Each end of a slide's air cylinder needs a plug that seals the barrel to the end plate and lets air through. Take z = 0 at the plug's outer end, which stands on a seat floor or on the inner edge of a disc spring, 10.2 mm across, pressing with 225 N.

The plate's seat is 21.6 mm in diameter and runs from z 0 to 12. The barrel, 20 mm inside and 21.56 mm outside, starts at z 6 and rests on the plug. Its bore is as drawn, with a lead-in 1.5 mm long.

The piston drags the slide's carriage by a magnetic coupling. With the carriage on its stop, 220 N of thrust leaves the piston's rubber ring, 18 mm across, about 1 mm short of the plug. More thrust must land the ring on the plug, at z 19.75, before the coupling slips at a lag of 3.5 mm. If the carriage is held short of its stop, the coupling can slip, and the ring lands with up to 314 N; a plug on the spring may then back by 0.3 mm, to a step in its seat. A 12 mm head stands 3 mm beyond that ring. Air is at up to 1.0 MPa. Make 2,400 a year.

Two seals on two diameters have to share one axis, so both seats and both O-ring grooves are turned in one chucking, from 6061-T6.

The flange is 21.56 mm in diameter and 6 mm long, and the barrel stands on its shoulder. The nose is 19.8 mm, leaving 0.2 mm for the unhoned bore. The grooves start at z 2 and z 9, the second beyond the barrel's lead-in. Both lie 1.2 mm below their mating bores, which squeezes a 1.5 mm cord by 20%.

An 8 mm bore carries the air and leaves a land for the spring's inner edge. At the piston end it opens into a cup 13 mm wide and 8 mm deep, which swallows the head. The rubber ring then lands on the rim around it.

The model, in CadQuery:

```python
"""Spigot. Closes the tube. z = 0 lies on the floor of the far plate's seat, or on the disc spring."""

import cadquery as cq

BORE = 20
OVERRUN = 1  # between carriage and plate at each end of the stroke
EDGE = 0.5  # chamfer of outer edges and lead-in of seats
BREAK = 0.3  # chamfer of small edges
SLIP = 0.04  # play of a located fit, off the shaft
TUBE_SEAT = 12
CARRIAGE_L = 86
STACK_BORE = 32
TUBE_D = 21.6  # its bore stays as drawn, being too long for the grinder to hone
SPIGOT_FLANGE, SPIGOT_BORE = 6, 8
SPIGOT_CUP_D, SPIGOT_CUP = 13, 8  # room for the piston's head
BORE_PLAY = 0.2  # of the nose in the drawn bore, for that bore's tolerance
SPIGOT_NOSE_D = BORE - BORE_PLAY
GLAND_W = 2
GLAND_DEPTH = 1.2
PLATE_GLAND, TUBE_GLAND = 2, 9  # where the spigot's grooves start
MAGNETS, MAGNET_T, YOKE_T = 4, 5, 2.5
PITCH = MAGNET_T + YOKE_T
STACK_L = MAGNETS * PITCH + YOKE_T
PISTON_L = 14
BUMPER_T = 3
BUMPER_GAP = 3  # more than the coupling's lag and play, so that full thrust holds the carriage on its stop; less than the 3.5 at which it slips
SPIGOT_L = TUBE_SEAT + OVERRUN + CARRIAGE_L / 2 - (STACK_L / 2 + PISTON_L + BUMPER_T) - BUMPER_GAP


def groove(root, start, width):
    """The ring that cuts a groove round the outside of a round piece."""
    return cq.Workplane("XY", origin=(0, 0, start)).circle(STACK_BORE).circle(root / 2).extrude(width)


flange, nose, bore = (TUBE_D - SLIP) / 2, SPIGOT_NOSE_D / 2, SPIGOT_BORE / 2
spigot = (
    cq.Workplane("XZ")
    .polyline([(bore, 0), (flange - BREAK, 0), (flange, BREAK), (flange, SPIGOT_FLANGE), (nose, SPIGOT_FLANGE),
               (nose, SPIGOT_L - EDGE), (nose - EDGE, SPIGOT_L), (bore, SPIGOT_L)])
    .close()
    .revolve(360, (0, 0, 0), (0, 1, 0))
    .faces(">Z").workplane(origin=(0, 0, SPIGOT_L))
    .hole(SPIGOT_CUP_D, SPIGOT_CUP)
    .faces(">Z").edges(cq.selectors.RadiusNthSelector(0))
    .chamfer(BREAK)
    .cut(groove(TUBE_D - 2 * GLAND_DEPTH, PLATE_GLAND, GLAND_W))
    .cut(groove(BORE - 2 * GLAND_DEPTH, TUBE_GLAND, GLAND_W))
)

result = spigot
```
